- Four of these hold two guide supports above a machine table, one under each end.
- Datum: table top z = 0, guide axis y = 0, back of the cabinet's end sheet x = 0, running inward.
- The support's underside lies at z = 100, equal at all four. M6 screws from above at x = 62.5 and 140.5.
- From the table: a 6 mm dowel at x = 104.5, standing 8 mm proud, and M6 screws at x = 68.5 and 140.5.
- A feeder opening's sheet frame starts at x = 154.
- Two piers, mirror images in place, carry a belt roller's plate on the face at y = 15 toward the machine's middle: M5 at x = 102.5, z = 59 and 79.
- The end sheet takes one M4 screw at z = 24, 8 mm off the axis toward the machine's outside.
- Load: 130 N along the guide, 125 mm up; 35 N down.
- 1,200 a year.

What matters is that all four are equally high, or the guides twist. Each pier is a solid block of 6061-T6, 153 x 30 x 100 mm, sawn from flat bar. Its two seats are then milled parallel.

The 153 mm length leaves 1 mm to the feeder opening's frame, so the frame drops in freely. The table screws are 72 mm apart. The guide's 130 N, 125 mm up, pulls on one of them with 130 × 125 / 72 = 226 N, which is little for M6.

The corners are mirror images, but I want one part number. So the roller's M5 holes are on both side faces, and the end has two M4 holes, 8 mm either side of the axis. They are drilled in a jig, and unused ones stay empty. The dowel hole is blind and reamed 6.02 mm, so the pier lifts off its pin.

A bare block could be neither pinned nor screwed. The pier has eleven holes, with x, y and z from the brief's datum and full depths:

- Top: two M6, 11.5 mm deep, at x = 62.5 and 140.5.
- Underside: two M6, 12.5 mm deep, at x = 68.5 and 140.5, and the 6.02 mm dowel hole, 9 mm deep, at x = 104.5.
- Each side face: two M5, 10.5 mm deep, at x = 102.5, z = 59 and 79.
- End at x = 0: two M4, 8 mm deep, at y = -8 and 8, z = 24.

The part in CadQuery (millimetres):

```python
"""Pier. The origin is the middle of its underside; x runs toward the end sheet, which is at x = 76.5."""

import cadquery as cq

PIER_L = 153
PIER_W = 30
PIER_H = 100
REAM_STOCK = 0.2
POINT = 0.3


class Bore:
    """A blind hole. depth: the drill's, without its point; full: depth of the thread or reamed length; head: a chamfer's mouth."""

    def __init__(self, kind, at, along, d, depth, full, pitch=0, head=0):
        self.kind, self.at, self.along, self.d = kind, at, along, d
        self.depth, self.full, self.pitch, self.head = depth, full, pitch, head


BORES = [
    *[Bore("tapped", (x, 0, PIER_H), (0, 0, -1), 6, 13.5, 11.5, 1) for x in (-64, 14)],  # guide support
    *[Bore("tapped", (x, 0, 0), (0, 0, 1), 6, 14.5, 12.5, 1) for x in (-64, 8)],  # table
    Bore("reamed", (-28, 0, 0), (0, 0, 1), 6.02, 10, 9, head=6.6),  # the table's dowel
    *[Bore("tapped", (-26, s * PIER_W / 2, z), (0, -s, 0), 5, 12.5, 10.5, 0.8) for s in (-1, 1) for z in (59, 79)],  # roller's plate, either hand
    *[Bore("tapped", (PIER_L / 2, y, 24), (-1, 0, 0), 4, 9.5, 8, 0.7) for y in (-8, 8)],  # end sheet, either hand
]


def core(bore):
    """The drill that opens a hole."""
    if bore.kind == "reamed":
        return round(bore.d - REAM_STOCK, 1)
    return round(bore.d - bore.pitch, 2)


def drill(bore):
    """The solid that a drilled and tapped or reamed hole removes."""
    r, small = bore.d / 2, core(bore) / 2
    profile = [(0, 0), (r, 0)]
    if bore.head:
        profile[1:] = [(bore.head / 2, 0), (r, bore.head / 2 - r)]
    profile += [(r, bore.full), (small, bore.full), (small, bore.depth), (0, bore.depth + 2 * POINT * small)]
    tool = cq.Workplane("XZ").polyline(profile).close().revolve(360, (0, 0), (0, 1))
    return tool.val().moved(cq.Plane(origin=bore.at, normal=bore.along).location)


pier = cq.Workplane("XY").box(PIER_L, PIER_W, PIER_H, centered=(True, True, False))
for bore in BORES:
    pier = pier.cut(drill(bore))

result = pier
```
